This is the middle of a servo motor, between two end plates. Measure from its front face (Z to the rear, Y up).

- End plate spigots: 50.16 mm in front, 48.96 mm behind, 5 mm long, with O-rings. A 2 mm dowel at (-26, -10) stands 2 mm out of each end.
- Stator: steel, 50 mm across, Z 23 to 83, 1.5 N m, held without play up to 110 °C. Its windings and thermostat end at Z 100. The rear plate's boss reaches 8.5 mm in; leave 3 mm between them.
- Four M3 tie screws pass at (±14.75, ±23.75).
- Mounting screws with 8.5 mm heads lie at (±23.57, ±23.57), driven from behind.
- A wiring riser seats at Y 28.5, centred on Z 93. It needs a 12 mm hole and M3 threads 8.5 mm to each side and behind.

Motors stand at 65 mm pitch. We need 3,000 a year.

The section is the same from end to end, so I extrude it in 6063-T6 and machine only the ends, bores and holes. Fluted corners leave about 4.5 mm round each mounting screw's centre, and the head needs 4.25 mm.

The length is 112 mm: 100 for the windings, 8.5 for the boss, and 3.5 between them.

The bores step down from front to rear, 50.2, 49.92 and 49 mm, so one chucking cuts them all. The stator passes the first freely, shrinks into the second with 0.08 mm of interference, and stops on the shoulder at Z 83. At 90 K above room temperature, aluminium outgrows steel by about 0.052 mm, so about 0.028 mm of grip remains. When cold, the hoop stress is about 0.08 / 50 × 69,000 = 110 MPa.

The wall is 3.4 mm at its thinnest flat, and 1.2 mm between a tie hole and the front bore. Lead-ins 1 mm long at both mouths let the O-rings enter.

The model, in CadQuery:

```python
"""Housing."""

import cadquery as cq

EDGE = 0.3
M3, M3_CLEAR = 3, 3.4
FLANGE_T = 7
TIE_X, TIE_UP = 29.5 / 2, 47.5 / 2
BODY_W, HOUSING_L = 57, 112
LOBE_R = BODY_W / 2 - TIE_UP
FLUTE, FLUTE_R = 19, 4.5  # 4.5 clear round each mounting hole when coated: an ISO 4762 M5 head takes 4.25
FRONT_REGISTER_D, STATOR_SEAT_D, REAR_REGISTER_D = 50.2, 49.92, 49  # bonded shrink fit on the stack
SEAL_RAMP = 1  # lead-in for the O-rings
DOWEL_L = 6
DOWEL_OUT = 2
DOWEL_AT = (-26, -10)
DOWEL_TIGHT = 1.98
DOWEL_ROOM = 1
POWER_Y = 100
LEAD_HOLE = 12
RISER_SCREW_R = 8.5
RISER_SCREWS = [(-RISER_SCREW_R, 0), (RISER_SCREW_R, 0)]
EARTH_SCREW = (0, RISER_SCREW_R)
STACK_Y, SHEETS, SHEET_T = 30, 120, 0.5
STACK_L = SHEETS * SHEET_T

STACK_AT = STACK_Y - FLANGE_T
HOUSING_BORE = [
    (FRONT_REGISTER_D / 2 + EDGE, 0), (FRONT_REGISTER_D / 2, SEAL_RAMP), (FRONT_REGISTER_D / 2, STACK_AT - 2 * SEAL_RAMP),
    (STATOR_SEAT_D / 2, STACK_AT - SEAL_RAMP), (STATOR_SEAT_D / 2, STACK_AT + STACK_L),
    (REAR_REGISTER_D / 2, STACK_AT + STACK_L), (REAR_REGISTER_D / 2, HOUSING_L - SEAL_RAMP), (REAR_REGISTER_D / 2 + EDGE, HOUSING_L)]


def roof(at):
    """The housing's top face under the riser, with x toward -X and y to the rear."""
    return cq.Workplane(cq.Plane(origin=(0, BODY_W / 2, at), xDir=(-1, 0, 0), normal=(0, 1, 0)))


def slab(width, height):
    return cq.Workplane("XY").rect(width, height).extrude(HOUSING_L).edges("|Z").fillet(LOBE_R)


def in_flute(edge):
    at = edge.Center()
    return max(abs(at.x), abs(at.y)) < FLUTE + EDGE


front = cq.Workplane("XY")
rear = cq.Workplane("XY", origin=(0, 0, HOUSING_L))
dowel_depth = DOWEL_L - DOWEL_OUT + DOWEL_ROOM

bore = (
    cq.Workplane("XZ")
    .polyline([(0, 0), *HOUSING_BORE, (0, HOUSING_L)])
    .close()
    .revolve(360, (0, 0, 0), (0, 1, 0))
)

housing = (
    slab(BODY_W, 2 * FLUTE)
    .union(slab(2 * FLUTE, BODY_W))
    .edges("|Z")
    .filter(in_flute)
    .fillet(FLUTE_R)
    .cut(bore)
)
housing = (
    housing.copyWorkplane(front)
    .rarray(2 * TIE_X, 2 * TIE_UP, 2, 2)
    .circle(M3_CLEAR / 2)
    .cutBlind(HOUSING_L)
)
housing = housing.copyWorkplane(front).pushPoints([DOWEL_AT]).circle(DOWEL_TIGHT / 2).cutBlind(dowel_depth)
housing = housing.copyWorkplane(rear).pushPoints([DOWEL_AT]).circle(DOWEL_TIGHT / 2).cutBlind(-dowel_depth)
housing = (
    housing.copyWorkplane(roof(POWER_Y - FLANGE_T))
    .circle(LEAD_HOLE / 2)
    .pushPoints([*RISER_SCREWS, EARTH_SCREW])
    .circle(M3 / 2)
    .cutBlind(-BODY_W / 4)
)

result = housing
```
